Two of these pieces, joined face to face on a flat plane, make the pulley of a mower spindle that turns at 3,200 rpm. The pulley is 159 mm outside and takes a V-belt 12.7 mm wide and 8 mm deep in a 36 degree groove, which the belt must not bottom in; at the centre sits a steel hub with a 24.05 mm spigot, pressed in, and 26.9 mm shoulders on both sides. Belt pull is 600 N in total over half a turn, the surroundings are wet and sandy, and with two per pulley the need is 400,000 a year.

At 400,000 a year a pressing is the cheap way to a groove, and a symmetrical split lets one die make both sides. The piece is blanked, dished and pierced from 2 mm DC01 sheet, a soft grade that takes the bends. Pairs are spot welded and then painted, so the paint covers the welds.

The cone leans 18 degrees, half the groove's angle. The belt's underside lies at a radius of 64 mm, 3 mm outside the lower end of the straight flank, so the belt wedges on the flanks alone. A rim flared to 30 degrees leads it in.

The belt pushes the halves apart with about 300 × π / (2 × tan 18°) = 1.45 kN. The web therefore stays flat out to a radius of 55 mm, which lets the welds sit close to the groove. The 24 mm centre hole grips the spigot, and an 8.5 mm hole takes the jig's pin.

The model, in FreeCAD:

```python
"""Pulley half."""

import math
import FreeCAD as App
import Part
from FreeCAD import Vector

PULLEY_D, PULLEY_T, GROOVE_ANGLE = 159, 2, 36
WEB_R, ROOT_AT, ROOT_H, PULLEY_BEND = 57, 59.5, 2.4, 4
RIM_AT, RIM_ANGLE, TRIM = 77.5, 30, 1  # the rim flares to lead the belt in
JIG_HOLE_D, JIG_HOLE_AT = 8.5, 30
HUB_HOLE_D = 24
PULLEY_Z = 24


def tan(degrees):
    return math.tan(math.radians(degrees))


def skin(points, radius, offset):
    """One side of the sheet: its start, the start, middle and end of each bend, and its end."""
    angles = [math.atan2(z1 - z0, r1 - r0) for (r0, z0), (r1, z1) in zip(points, points[1:])]

    def beside(point, angle, along=0, lift=0):
        r, z = point
        return Vector(
            r + along * math.cos(angle) - (offset + lift) * math.sin(angle),
            0,
            z + along * math.sin(angle) + (offset + lift) * math.cos(angle),
        )

    side = [beside(points[0], angles[0])]
    for point, before, after in zip(points[1:-1], angles, angles[1:]):
        half = (after - before) / 2
        reach = radius * math.tan(abs(half))
        lift = math.copysign(radius / math.cos(half) - radius, half)
        side += [
            beside(point, before, -reach),
            beside(point, before + half, lift=lift),
            beside(point, after, reach),
        ]
    return side + [beside(points[-1], angles[-1])]


def pressing(points, radius, thickness):
    """A round piece of even sheet; points are (r, z) along the middle of the sheet, radius is the inside of its bends."""
    under = skin(points, radius + thickness / 2, -thickness / 2)
    over = skin(points, radius + thickness / 2, thickness / 2)
    edges = []
    at = over[0]
    for side in (under, over[::-1]):
        edges.append(Part.LineSegment(at, side[0]).toShape())
        at = side[0]
        for bend_start, bend_middle, bend_end in zip(side[1:-1:3], side[2:-1:3], side[3:-1:3]):
            edges.append(Part.LineSegment(at, bend_start).toShape())
            edges.append(Part.Arc(bend_start, bend_middle, bend_end).toShape())
            at = bend_end
        edges.append(Part.LineSegment(at, side[-1]).toShape())
        at = side[-1]
    profile = Part.Face(Part.Wire(edges))
    return profile.revolve(Vector(0, 0, 0), Vector(0, 0, 1), 360)


def pulley_line():
    """Web, root of the groove, cone and flared rim."""
    mid, rim = PULLEY_T / 2, PULLEY_D / 2 + TRIM
    cone_top = ROOT_H + mid + (RIM_AT - ROOT_AT) * tan(GROOVE_ANGLE / 2)
    return [(0, mid), (WEB_R, mid), (ROOT_AT, ROOT_H + mid), (RIM_AT, cone_top), (rim, cone_top + (rim - RIM_AT) * tan(RIM_ANGLE))]


# the trimmed edge, the hub hole and the jig hole
outline = Part.makeCylinder(PULLEY_D / 2, PULLEY_Z)
outline = outline.cut(Part.makeCylinder(HUB_HOLE_D / 2, PULLEY_Z))
outline = outline.cut(Part.makeCylinder(JIG_HOLE_D / 2, PULLEY_Z, Vector(JIG_HOLE_AT, 0, 0)))

result = pressing(pulley_line(), PULLEY_BEND, PULLEY_T).common(outline)
Part.show(result)
```
